The middle of a servo motor's body holds the stator core and joins two end shields that carry the bearings. Datum: shaft axis and front end; x, y in mm.

- The end faces are 109 apart and meet shields 55 wide.
- Each shield has a spigot 49.97 across and 5 long, with an O-ring of 1.5 cord.
- M3 screws enter 7.5 deep in front at (15, 23.3), (−23.3, 15), (−15, −23.3), (23.3, −15), and 6.5 deep behind at (±15, 23.3), (±23.3, −15).
- The steel stator is 48.09 across and 25 long, its front face 54.5 from the datum. It must stay tight at 100 °C under 1 N m.
- A lead sleeve 4 wide and 2 high passes the stator, centred at radius 23.7 and 240°.
- Four M4 screws with 8 mm washers, on a 63 circle at 45°, are tightened alongside the body.
- The rear bearing adds 68 N sideways.
- Dust and water jets outside.
- 2,000 a year.

The section is the same from end to end, so I extrude it in 6063-T6, saw it to length and bore the ends. Flats 36 mm wide lie 55 mm apart. The corner reliefs have floors 27.3 mm from the axis; the M4 washers reach in to 31.5 − 4 = 27.5 mm, so they just clear.

The bore is 47 mm as extruded. From the rear it is opened to 48.00 for 54.5 mm, which leaves a 0.5 mm shoulder to stop the stator. The shrink fit is 0.09 mm, and 80 K of warming takes 11 × 10⁻⁶ × 48 × 80 = 0.04 of it.

Registers 50 mm across and 6 deep take the spigots, with a long lead-in for the O-rings. At the corners the wall outside them is 27.3 − 25 = 2.3 mm, less 0.35 at the mouth of the lead-in. The sleeve's groove is extruded in and reaches radius 24.75, inside the register's 25, so the O-rings meet an unbroken bore.

CAD program (OpenSCAD, mm):

```openscad
// Body tube. It is built with its front end at z = 0 and runs toward -Z; the Z_
// stations count from the front shield's mounting face, FLANGE_T ahead of that end.

$fn = 96;

SIDE = 55;
FLAT_W = 36;  // each flat of the body tube
RELIEF_R = 27.3;  // axis to the sloping floor of a corner relief
EDGE_R = 0.5;
FLANGE_T = 8.5;
TUBE_L = 109;
LEAD = 0.5;  // lead-in of seats and spigots
BREAK = 0.3;  // broken edges
TUBE_BORE = 47;  // as extruded
REGISTER_D = 50;
REGISTER_L = 6;
TIE_ALONG = 15;
TIE_OUT = 23.3;
FRONT_TIES = [[TIE_ALONG, TIE_OUT], [-TIE_OUT, TIE_ALONG], [-TIE_ALONG, -TIE_OUT], [TIE_OUT, -TIE_ALONG]];
OPEN_TIES = [[-TIE_OUT, -TIE_ALONG], [TIE_OUT, -TIE_ALONG]];
SUNK_TIES = [[-TIE_ALONG, TIE_OUT], [TIE_ALONG, TIE_OUT]];
TIE_D = 3;
TIE_THREAD_L = 8.5;
TIE_DRILL_L = 10.5;
PITCH = 0.5;
Z_TUBE = -FLANGE_T;
Z_HOUSING = Z_TUBE - TUBE_L;
STATOR_D = 48;
Z_STACK = -63;  // front face
SLOT_FLOOR = 19.2;
DUCT_ANGLE = 240;
DUCT_R = 23.7;
DUCT_W = 4;
DUCT_H = 2;
DUCT_PLAY = 0.05;
EPS = 0.01;

REAR_TIES = concat(OPEN_TIES, SUNK_TIES);

function lean(length, draft) = length * tan(draft);

// A blind tapped hole, downward from z = 0.
module tapped(d, pitch, thread_l, drill_l) {
    core = (d - pitch) / 2;
    rotate_extrude()
        polygon([
            [0, EPS], [d / 2, EPS], [d / 2, -thread_l], [core, -thread_l],
            [core, -drill_l], [0, -drill_l - lean(core, 20)]
        ]);
}

module tube_outline() {
    a = SIDE / 2;
    b = FLAT_W / 2;
    c = RELIEF_R * sqrt(2) - FLAT_W / 2;
    corner = [[a, b], [c, b], [b, c], [b, a]];
    // outer corners, then inner ones
    offset(r = EDGE_R) offset(delta = -EDGE_R)
        offset(r = -EDGE_R) offset(delta = EDGE_R)
            polygon([
                for (k = [0:3], p = corner)
                    [p[0] * cos(90 * k) - p[1] * sin(90 * k), p[0] * sin(90 * k) + p[1] * cos(90 * k)]
            ]);
}

// The bore for a spigot, with a long lead-in for its O-ring.
function register(depth = REGISTER_L) = [
    [REGISTER_D / 2 + 0.35, EPS],
    [REGISTER_D / 2 + 0.35, 0],
    [REGISTER_D / 2, -1],
    [REGISTER_D / 2, -depth]
];

// Room for the lead duct between two distances from the axis: about a third of it
// is a groove in the tube, the rest a notch in the stack.
module duct_way(r0, r1) {
    rotate(DUCT_ANGLE)
        translate([(r0 + r1) / 2, 0])
            offset(r = DUCT_H / 2)
                square([r1 - r0 - DUCT_H, DUCT_W + 2 * DUCT_PLAY - DUCT_H], center = true);
}

TUBE_FRONT = concat(register(), [
    [TUBE_BORE / 2 + LEAD, -REGISTER_L],
    [TUBE_BORE / 2, -REGISTER_L - LEAD]
]);
TUBE_REAR = concat(register(), [
    [STATOR_D / 2 + BREAK, -REGISTER_L],
    [STATOR_D / 2, -REGISTER_L - 1],
    [STATOR_D / 2, Z_HOUSING - Z_STACK],
    [TUBE_BORE / 2, Z_HOUSING - Z_STACK]
]);

module tube_hollow() {
    rotate_extrude($fn = 192)
        polygon(concat(
            [[0, EPS]],
            TUBE_FRONT,
            [for (i = [len(TUBE_REAR) - 1:-1:0]) [TUBE_REAR[i][0], -TUBE_L - TUBE_REAR[i][1]]],
            [[0, -TUBE_L - EPS]]
        ));
    translate([0, 0, -TUBE_L - EPS])
        linear_extrude(TUBE_L + 2 * EPS)
            duct_way(SLOT_FLOOR, DUCT_R + DUCT_H / 2 + DUCT_PLAY);
}

difference() {
    translate([0, 0, -TUBE_L])
        linear_extrude(TUBE_L)
            tube_outline();
    tube_hollow();
    for (p = FRONT_TIES)
        translate(p)
            tapped(TIE_D, PITCH, TIE_THREAD_L, TIE_DRILL_L);
    for (p = REAR_TIES)
        translate([p[0], p[1], -TUBE_L])
            rotate([180, 0, 0])
                tapped(TIE_D, PITCH, TIE_THREAD_L, TIE_DRILL_L);
}
```
